- Carries every other part of a wafer transport module and bolts it to a station. 60 a year.
- Datum: middle of the station's four M6 holes (328 x 160 mm) on the mounting face; x right, y back, z up.
- At z 32:
  - Lift channel: foot x ±107.5, y -75 to -15; M6 at x ±91, y -61 and -34; 4 mm dowels at x ±55, y -47.5.
  - Cam sole: x -20 to 108, y 0.5 to 78.5; M5 at x -4, 44, 92, y 7 and 58; 4 mm dowels at (68, 7) and (20, 58).
  - Cylinder foot: M5 at x -70, y 35 and 65.
  - Earth lead from the lifting housing: M3 at x -97, y 66.
- Two 25 mm tie rods enter either end at y ±71, z 20, to 215 mm from the middle. M6 screws from above hold them at 223 and 247 mm.
- Sensing post, 50 mm wide, against y -84; M6 at x ±16.5, z 24.5 and x 0, z 9.
- One person lifts the module, at most 13 kg, by its ends.

A solid block of 510 x 184 x 40 mm would weigh 51 x 18.4 x 4 x 2.7 g = 10 kg, most of the 13 kg allowed. The base is therefore an 8 mm deck with 8 mm rims, ribs from 7 mm thick and six windows, estimated at 3.5 kg. Milling that from plate would turn most of it into chips, and 60 a year would not repay a die-casting tool, so it is sand-cast in A356, with 1.5° of draft.

Only four feet, 18 mm across, touch the mounting face. They stand 2 mm below the rims, so little has to be milled flat. Channel and sole share one milled pad at 32 mm.

The rod bores reach up to 32.5 mm and would break through the 30 mm deck, so both ends rise to 40 mm. That also sinks the rods' screw heads flush. Both ends are bored, to serve either hand.

A hand recess 102 mm wide lies under each end and leaves at least 7 mm of wall beside the bores.

The part in build123d (millimetres):

```python
"""Base."""

import math
from functools import cache
from typing import NamedTuple
from build123d import *

UP, DOWN = Vector(0, 0, 1), Vector(0, 0, -1)
FRONT, BACK = Vector(0, -1, 0), Vector(0, 1, 0)
RIGHT = Vector(1, 0, 0)
ZERO = Vector(0, 0, 0)
BOTH = (-1, 1)
CUT = Mode.SUBTRACT
CAP = "ISO4762"
PAN = "ISO7045"
SUNK = "ISO10642"
PITCH = {2: 0.4, 2.5: 0.45, 3: 0.5, 4: 0.7, 5: 0.8, 6: 1, 10: 1}
CLEARANCE = {2: 2.4, 2.5: 2.9, 3: 3.4, 4: 4.5, 5: 5.5, 6: 6.6}
COUNTERBORE = {3: 6, 4: 8, 5: 9.5, 6: 11}
WASHER = {3: (3.2, 7, 0.5), 4: (4.3, 9, 0.8), 5: (5.3, 10, 1), 6: (6.4, 12, 1.6)}
DOWEL_PRESS, DOWEL_PLAY, REAM_STOCK = 0.02, 0.03, 0.2


class Screws(NamedTuple):
    """A set of like screws. seats: where heads or washers bear; out: the way the heads face; grip: from there to the tapped piece."""

    kind: str
    m: float
    length: float
    out: Vector
    seats: list
    grip: float
    washer: bool = False

    @property
    def lift(self):
        return WASHER[self.m][2] if self.washer else 0


class Dowels(NamedTuple):
    """ISO 2338 pins, two to a joint that they locate. seats: on its face; out and proud: the way and how far they stand out of the piece that holds them."""

    out: Vector
    seats: list
    d: float = 4
    length: float = 10
    proud: float = 5

    @property
    def tight(self):
        return round(self.d - DOWEL_PRESS, 2)

    @property
    def free(self):
        return round(self.d + DOWEL_PLAY, 2)


def facing(way, points):
    """A place at each point, with its z along way."""
    return [Location(Plane(Vector(p), x_dir=BACK if abs(way.X) > 0.99 else RIGHT - way * way.X, z_dir=way)) for p in points]


def moved(points, by):
    return [Vector(p) + by for p in points]


BASE_L, BASE_W, BASE_CORNER_R = 510, 184, 0.5
RIM_Z, RIB_Z, DECK_Z, PAD_Z, END_Z = 2, 5, 30, 32, 40
WALL, RIB, CAST_R, CREST_R, DRAFT, THROUGH_DECK = 8, 7, 3, 1, 1.5, 13
STEP_X, BAY_X, GRIP_X, LIP_X, GRIP_W = 200, 214, 223, 252, 102
MID_BAY_X, MID_BAY_Y, SIDE_BAY_X, CROSS_RIB_X, FORK_RIB_X = 28, 72, 152, 157, 62
FOOT_X, FOOT_Y, FOOT_D, BOSS_D, FOOT_HOLE, FOOT_SEAT_D = 164, 80, 18, 22.5, 7, 13  # each foot blends into its boss
FOOT_SEAT_H, ROD_SCREW_SUNK, LIP_R, LIP_M = 7, 6, 8.5, 4
LIP_W = GRIP_W + 5  # the lip's cut runs out over the upright edges of the hand recess, and bevels them
FEET = [(i * FOOT_X, j * FOOT_Y, 0) for i in BOTH for j in BOTH]
INNER_WINDOW, OUTER_WINDOW = (120, 40), (197, 61)  # the free edge in x, the half width
PAD = (-104, 104, -75, 72)
NOTCH_W, NOTCH_Y, NOTCH_BEVEL, NOTCH_R = 52, 84, 2, 1.5  # round inside corners
ROD_D = 25
ROD_Y = 71
ROD_Z = 20
ROD_HOLES = (8, 32)
ROD_X, ROD_BORE_L, ROD_PILOT = BAY_X + 1, BASE_L / 2 - BAY_X + 1, ROD_D - 0.5
ROD_SCREWS = Screws(CAP, 6, 12, UP, [(-ROD_X - x, s * ROD_Y, END_Z - ROD_SCREW_SUNK) for s in BOTH for x in ROD_HOLES], 1.5)
END_HOLES, LIP_HOLES = ([(s * x, y, END_Z) for s in BOTH for y in (-30, 0, 30)] for x in (208, 228))
SPARE_HOLES = [(16 * i, 68 * j, PAD_Z) for i in BOTH for j in BOTH] + [(5, 67, PAD_Z)]
CHANNEL_T = 6
SHELF_Z = PAD_Z + CHANNEL_T
CHANNEL_SCREWS = Screws(CAP, 6, 16, UP, [(91 * s, y, SHELF_Z) for s in BOTH for y in (-61, -34)], CHANNEL_T, True)
CHANNEL_DOWELS = Dowels(UP, [(55 * s, -47.5, PAD_Z) for s in BOTH])
SOLE_AT = Vector(44, 32.5, PAD_Z)
SOLE_PITCH, SOLE_ROW = 48, 25.5
SOLE_SCREWS = Screws(CAP, 5, 12, UP, moved([(SOLE_PITCH * k, SOLE_ROW * s, 2.8) for k in (-1, 0, 1) for s in BOTH], SOLE_AT), 2.8)
SOLE_DOWELS = Dowels(UP, moved([(SOLE_PITCH / 2 * s, -SOLE_ROW * s, 0) for s in BOTH], SOLE_AT))
CYLINDER_AT = Vector(-84, 50, 57)
CYLINDER_FOOT_T = 2.5
CYLINDER_FOOT_SCREWS = Screws(CAP, 5, 12, UP, [(-70, CYLINDER_AT.Y + 15 * s, PAD_Z + CYLINDER_FOOT_T) for s in BOTH], CYLINDER_FOOT_T)
POST_T = 12
POST_AT = Vector(0, -NOTCH_Y - POST_T, RIM_Z)
POST_SCREWS = Screws(CAP, 6, 16, FRONT, moved([(-16.5, 6.5, 22.5), (16.5, 6.5, 22.5), (0, 6.5, 7)], POST_AT), POST_T - 6.5)
RING_T = 0.8
EARTH_SCREW = Screws(PAN, 3, 5, UP, [Vector(-97, 66, PAD_Z + RING_T)], RING_T)


def block(xs, ys, zs, mode=Mode.ADD):
    with Locations((min(xs), min(ys), min(zs))):
        Box(abs(xs[1] - xs[0]), abs(ys[1] - ys[0]), abs(zs[1] - zs[0]), align=Align.MIN, mode=mode)


def span(size, middle=0):
    return middle - size / 2, middle + size / 2


def disc(d, z0, z1, mode=Mode.ADD):
    with Locations((0, 0, (z0 + z1) / 2)):
        Cylinder(d / 2, abs(z1 - z0), mode=mode)


def outline(corners, plane=Plane.XY):
    """A sketch through corners (u, v) or (u, v, radius)."""
    clockwise = sum(a[0] * b[1] - a[1] * b[0] for a, b in zip(corners, corners[1:] + corners[:1])) < 0
    with BuildSketch(plane) as sketch:
        Polygon(*[c[:2] for c in (corners[::-1] if clockwise else corners)], align=None)
        for u, v, radius in (c for c in corners if len(c) > 2):
            fillet(sketch.vertices().sort_by_distance((u, v, 0))[0], radius)
    return sketch.sketch


def rounded(us, vs, radius):
    return [(us[0], vs[0], radius), (us[1], vs[0], radius), (us[1], vs[1], radius), (us[0], vs[1], radius)]


def along_y(corners, ys, mode=Mode.ADD):
    extrude(outline(corners, Plane.XZ.offset(-min(ys))), abs(ys[1] - ys[0]), dir=BACK, mode=mode)


def along_z(corners, zs, mode=Mode.ADD):
    extrude(outline(corners, Plane.XY.offset(min(zs))), abs(zs[1] - zs[0]), dir=UP, mode=mode)


def turned(profile, mode=Mode.ADD):
    revolve(outline(profile, Plane.XZ), Axis.Z, mode=mode)


@cache
def drill_shape(d, depth):
    with BuildPart() as tool:
        turned([(0, 0), (d / 2, 0), (d / 2, -depth), (0, -depth - 0.3 * d)])
    return tool.part


def bore(way, points, d, depth):
    """Flat-bottomed or through holes, from a face that looks along way."""
    with Locations(*facing(way, points)):
        disc(d, -depth, 0, CUT)


def drill(way, points, d, depth):
    with Locations(*facing(way, points)):
        add(drill_shape(d, depth), mode=CUT)


def tap(way, points, m, depth, through=False):
    bore(way, points, m, depth)
    if not through:
        drill(way, points, m - PITCH[m], depth + 2 * PITCH[m])


def ream(way, points, d, depth, pilot, beyond=0.5):
    bore(way, points, d, depth)
    drill(way, points, pilot, depth + beyond)


def pass_screws(screws, origin, sunk=0):
    """Clearance holes for a set of screws, counterbored up from their seats by sunk."""
    seats = moved(screws.seats, -origin)
    bore(screws.out, seats, CLEARANCE[screws.m], screws.grip)
    if sunk:
        bore(-screws.out, seats, COUNTERBORE[screws.m], sunk)
    if screws.kind == SUNK:
        drill_point = Align.CENTER, Align.CENTER, Align.MAX
        with Locations(*facing(screws.out, seats)):
            Cone(screws.m / 2, 1.12 * screws.m, 0.62 * screws.m, align=drill_point, mode=CUT)


def take_screws(screws, origin, through=0):
    """Tapped holes for a set of screws: blind, or through a wall that thick."""
    depth = through or math.ceil(2 * (screws.length - screws.lift - screws.grip + 1.5 * PITCH[screws.m])) / 2
    tap(screws.out, moved(screws.seats, -origin - screws.out * screws.grip), screws.m, depth, bool(through))


def take_dowels(dowels, origin):
    ream(dowels.out, moved(dowels.seats, -origin), dowels.tight, dowels.length - dowels.proud, dowels.d - REAM_STOCK)


def cast_pocket(corners, z0, z1, floor=True):
    """The room that the sand leaves, drafted from z0 upward."""
    with BuildPart() as pocket:
        extrude(outline(corners, Plane.XY.offset(z0)), z1 - z0, taper=DRAFT)
        if floor:
            fillet(pocket.edges().group_by(Axis.Z)[-1], CAST_R)
    return pocket.part


def base_rooms():
    """The bays between the ribs, and their windows."""
    under, r = DECK_Z - WALL, CAST_R + 1
    bay_y, inner_x, outer_x = BASE_W / 2 - WALL, MID_BAY_X + WALL, CROSS_RIB_X + WALL
    slope = FOOT_Y / (FOOT_X - FORK_RIB_X)
    flank = RIB / 2 * math.hypot(1, slope) / slope  # half a slanted rib, along x
    wedge_y = (CROSS_RIB_X - FORK_RIB_X - flank) * slope
    side = [(inner_x, RIB / 2), (FORK_RIB_X - flank + RIB / 2 / slope, RIB / 2), (SIDE_BAY_X, (SIDE_BAY_X - FORK_RIB_X + flank) * slope), (SIDE_BAY_X, bay_y), (inner_x, bay_y)]
    rooms = [cast_pocket(rounded(span(2 * MID_BAY_X), span(2 * MID_BAY_Y), r), RIM_Z, under)]
    for i in BOTH:
        rooms += [cast_pocket([(i * (FORK_RIB_X + flank), 0, r + 2), (i * CROSS_RIB_X, -wedge_y, r), (i * CROSS_RIB_X, wedge_y, r)], RIM_Z, under),
                  cast_pocket(rounded((i * INNER_WINDOW[0], i * (CROSS_RIB_X - 1)), span(2 * INNER_WINDOW[1]), r), under - r, DECK_Z + 1, False)]
        for j in BOTH:
            rooms += [cast_pocket([(i * x, j * y, r) for x, y in side], RIM_Z, under),
                      cast_pocket(rounded((i * outer_x, i * BAY_X), (j * RIB / 2, j * bay_y), r), RIM_Z, under),
                      cast_pocket(rounded((i * (outer_x + 1), i * OUTER_WINDOW[0]), (j * (RIB / 2 + 1), j * OUTER_WINDOW[1]), CAST_R), under - r, DECK_Z + 1, False)]
    return rooms


def base_rim(length, width):
    """The frame that reaches below the ribs."""
    bay_y, inner_x, top = BASE_W / 2 - WALL, MID_BAY_X + WALL, RIB_Z + 2 * CREST_R
    corners = [(inner_x, MID_BAY_Y), (inner_x, bay_y), (BAY_X, bay_y)]
    with BuildPart() as rim:
        block(span(length), span(width), (RIM_Z, top))
        add(cast_pocket([(i * x, j * y, CAST_R + 1) for i, j in ((1, 1), (1, -1), (-1, -1), (-1, 1)) for x, y in corners[::i * j]], RIM_Z, top, False), mode=CUT)
    return rim.part


def base_casting(stock=0):
    """Deck, raised ends, pad, ribs with rounded crests, rim, hand recesses and feet; stock lies on the faces that are milled, with room for their draft."""
    half_l, lean = BASE_L / 2 + 2 * stock, math.tan(math.radians(DRAFT))
    end = [(half_l, RIB_Z), (half_l, END_Z + stock), (STEP_X + lean * (END_Z + stock - DECK_Z), END_Z + stock), (STEP_X, DECK_Z, CAST_R)]
    boss_h = DECK_Z - WALL + 1
    with BuildPart() as foot:
        turned([(0, -stock), (FOOT_D / 2 - lean * stock, -stock), (FOOT_D / 2 + lean * RIM_Z, RIM_Z, RIM_Z), (BOSS_D / 2, RIM_Z), (BOSS_D / 2 + lean * boss_h, boss_h), (0, boss_h)])
    with BuildPart() as casting:
        along_y(end + [(-x, *rest) for x, *rest in reversed(end)], span(BASE_W + 4 * stock))
        add(cast_pocket(rounded(PAD[:2], PAD[2:], CAST_R + 1), DECK_Z, PAD_Z + stock, False))
        fillet(casting.faces().filter_by(Axis.Z).sort_by(Axis.Z)[1].inner_wires()[0].edges(), PAD_Z - DECK_Z)
        for room in base_rooms():
            add(room, mode=CUT)
        fillet([edge for mouth in casting.faces().sort_by(Axis.Z)[0].inner_wires() for edge in mouth.edges()], CREST_R)
        add(base_rim(2 * half_l, BASE_W + 4 * stock))
        for i in BOTH:
            add(cast_pocket(rounded((i * GRIP_X, i * (BASE_L / 2 + 15)), span(GRIP_W), CAST_R + 1), RIM_Z, DECK_Z), mode=CUT)
        with Locations(*FEET):
            add(foot.part)
    return casting.part


half_l, half_w, half_notch = BASE_L / 2, BASE_W / 2, NOTCH_W / 2
with BuildPart() as base:
    add(base_casting())
    upright = base.edges().filter_by(Axis.Z).group_by(Axis.Y)
    fillet(upright[0] + upright[-1], BASE_CORNER_R)
    for i in BOTH:
        along_z(rounded((i * LIP_X, i * (half_l + 20)), span(LIP_W), LIP_R), (0, END_Z), CUT)
        notch = [(half_notch, i * NOTCH_Y, NOTCH_R), (half_notch, i * (half_w - NOTCH_BEVEL)), (half_notch + NOTCH_BEVEL, i * half_w)]
        along_z(notch + [(-x, *rest) for x, *rest in reversed(notch)], (0, END_Z), CUT)
        ream(RIGHT * i, [(i * half_l, j * ROD_Y, ROD_Z) for j in BOTH], ROD_D, ROD_BORE_L, ROD_PILOT, beyond=0)
        pass_screws(ROD_SCREWS._replace(seats=[(i * x, y, z) for x, y, z in ROD_SCREWS.seats], grip=4), ZERO, ROD_SCREW_SUNK)
    bore(DOWN, FEET, FOOT_HOLE, DECK_Z)
    bore(UP, moved(FEET, UP * DECK_Z), FOOT_SEAT_D, FOOT_SEAT_H)
    tap(UP, END_HOLES, 4, 8)
    tap(UP, LIP_HOLES + SPARE_HOLES, LIP_M, THROUGH_DECK, True)
    for screws in (CHANNEL_SCREWS, SOLE_SCREWS, CYLINDER_FOOT_SCREWS):
        take_screws(screws, ZERO, THROUGH_DECK)
    for dowels in (CHANNEL_DOWELS, SOLE_DOWELS):
        take_dowels(dowels, ZERO)
    take_screws(EARTH_SCREW, ZERO)
    take_screws(POST_SCREWS._replace(seats=POST_SCREWS.seats[:2]), ZERO)
    take_screws(POST_SCREWS._replace(seats=POST_SCREWS.seats[2:]), ZERO, NOTCH_Y - MID_BAY_Y + 1)

result = base.part
```
